- Keeps two flat pouch cells from rattling in a plastic battery case. One pad goes below the stack and one above.
- The cells lie on each other, 51.5 x 34 mm and 8 mm thick each, 56 g together.
- Between the case's floor and its lid there are 21.3 mm.
- Low walls surround the cells at 0.5 mm distance.
- The cells swell with age and must find room, without a hard edge pressing on them.
- The pad must stay in place while the case is being closed. 100,000 a year.

The case leaves 21.3 - 16 = 5.3 mm for two pads, or 2.65 mm each. A foam 4 mm thick is then squeezed by a third: enough to hold 56 g still, and with travel left. If the cells grow by a tenth, 1.6 mm in all, each pad still has 1.85 mm.

At 40 x 26 mm the pad is smaller than the cell on every side, by 5.75 mm lengthwise and 4 mm across. It presses on the flat middle, keeps off the sealed edges and cannot catch on the walls round the cells. Corners of 3 mm radius do not lift or tear.

It is cut from self-adhesive strip with a steel-rule die. One pad sticks to the floor and the other to the lid, so both are in place before the case shuts.

CAD program (FreeCAD, mm):

```python
"""Cell pad. One under the cells and one over them, drawn at their free thickness: the lid squeezes them by a third; the cells can still swell."""

import FreeCAD as App
import Part
from FreeCAD import Vector

FOAM_L, FOAM_W, FOAM_T, FOAM_CORNER = 40, 26, 4, 3


foam = Part.makeBox(FOAM_L, FOAM_W, FOAM_T, Vector(-FOAM_L / 2, -FOAM_W / 2, 0))
corners = [
    e for e in foam.Edges
    if e.BoundBox.ZLength > FOAM_T / 2
]
foam = foam.makeFillet(FOAM_CORNER, corners)

result = foam
Part.show(result)
```
